Between the forearm's roll drive and the wrist, one piece carries the load: about 41 N m of bending with the arm stretched, and up to 70 N m of twist. Take the drive's output face as z = 0. It has a 10 mm pilot, eight M4 threads and two 5 mm dowels on a 32 mm circle, at ten even places with the dowels opposite each other. The drive's fixed nose, 67 mm across, reaches back to z = -56.5, where its 90 mm body begins; the nose should not stay bare. The wrist's fork seats at z = 134 with a spigot of 80 mm, 12 mm long, held by eight evenly spaced radial M4 screws at z = 127 with their heads flush, the nearest 22.5° to either side of the dowels' line. Four pieces a year.

I turn this from 6061 as a cup with a skirt. The floor takes the drive: 6 mm under the screw heads, 8 mm outside them, with the pilot bore, the seating face and the skirt's outside cut in one chucking. The piece is then turned round and clocked on that outside before the 80 mm bore and its end face are cut, so that the wrist runs true. Eight M4 screws at 4.4 kN hold 8 × 4,400 × 0.15 × 0.016 = 84 N m by friction, above the 70 N m peak.

Forward of the floor it is a tube of 90 × 80 mm. Bending stresses that to only 1.5 MPa; the 5 mm wall is there for the flush screws, whose countersinks are 2.5 mm deep.

Behind the floor a 3 mm skirt covers the nose. It ends at z = -56, half a millimetre short of the drive's fixed body, because it turns and the body does not.

The part in FreeCAD (millimetres):

```python
"""Forearm tube."""

from math import cos, radians, sin
import FreeCAD as App
import Part
from FreeCAD import Vector

CLEAR = {2: 2.4, 2.5: 2.9, 3: 3.4, 4: 4.5, 5: 5.5, 6: 6.6, 8: 9, 10: 11}
LEAD_IN = 0.5
PIN_SLIP = {3: 3.02, 4: 4.02, 5: 5.02, 6: 6.02, 8: 8.02}  # holes for pins that the piece slips over


def circle(d, count, start=0):
    return [(d / 2 * cos(radians(start + 360 * k / count)), d / 2 * sin(radians(start + 360 * k / count))) for k in range(count)]


SHIELD_LONG = 9
WEB, REAR_ROOM = 6.5, 27.5
OUTPUT_LAND = 4
CUP_LAND = 6
SPIGOT_LONG = 12
SPIGOT_SCREW_AT = 7
LINK_WALL = 5
RADIAL_SINK = 0.3

# The size 17 drive
inner_long, cup, stator_long = 9, 26.5, 22
bore = 10
out_pcd, out_places, out_m, out_dowel = 32, 10, 4, 5
fork_d, fork_at = 90, 80
spigot_screws = 8
z_shield = -inner_long - cup
z_stator = z_shield - SHIELD_LONG - 0.5
z_web = z_stator - stator_long - 1
z_brake = z_web - WEB
z_rear = z_brake - REAR_ROOM
z_flange = z_rear + 45.5
floor = OUTPUT_LAND + out_m + 0.5
out_screws = [spot for spot in circle(out_pcd, out_places, 90) if abs(spot[0]) > 1]  # none on the y axis, where the dowels sit
out_dowels = circle(out_pcd, 2, 90)

tongue_at = 92  # on the size 20 drive
FOREARM = 420
FOREARM_CUP = FOREARM - fork_at - (tongue_at + SPIGOT_LONG - z_rear)


def turned(outline):
    points = [Vector(x, 0, z) for x, z in outline]
    section = Part.Face(Part.makePolygon(points + points[:1]))
    return section.revolve(Vector(0, 0, 0), Vector(0, 0, 1), 360)


def countersunk(angle, r, z, m, sink, depth):
    """For an ISO 10642 head that lies sink below the face."""
    out = Vector(cos(radians(angle)), sin(radians(angle)), 0)
    hole_r, head_r = CLEAR[m] / 2, 1.12 * m + sink
    head_deep = head_r - hole_r
    head = Part.makeCone(head_r, hole_r, head_deep, out * r + Vector(0, 0, z), out * -1)
    hole = Part.makeCylinder(hole_r, depth - head_deep, out * (r - head_deep) + Vector(0, 0, z), out * -1)
    return head.fuse(hole)


def spigot_angles(count):
    return [360 * (k + 0.5) / count for k in range(count)]


long = FOREARM_CUP
r, recess = fork_d / 2, out_pcd / 2 + 5.5
skirt_end = z_flange + 0.5
c = LEAD_IN

tube = turned([
    (bore / 2, CUP_LAND),
    (bore / 2, c), (bore / 2 + c, 0),
    (r - 3, 0),
    (r - 3, skirt_end + c), (r - 3 + c, skirt_end),
    (r - c, skirt_end), (r, skirt_end + c),
    (r, long - c), (r - c, long),
    (r - LINK_WALL + c, long), (r - LINK_WALL, long - c),
    (r - LINK_WALL, floor - 0.5),
    (recess + c, floor - 0.5), (recess, floor - 0.5 - c),
    (recess, CUP_LAND),
])

# For the screws and both dowels of a drive's output
holes = [Part.makeCylinder(CLEAR[out_m] / 2, CUP_LAND, Vector(x, y, 0)) for x, y in out_screws]
holes += [Part.makeCylinder(PIN_SLIP[out_dowel] / 2, CUP_LAND, Vector(x, y, 0)) for x, y in out_dowels]
holes += [countersunk(a, r, long - SPIGOT_SCREW_AT, 4, RADIAL_SINK, LINK_WALL + 1) for a in spigot_angles(spigot_screws)]

result = tube.cut(holes)
Part.show(result)
```
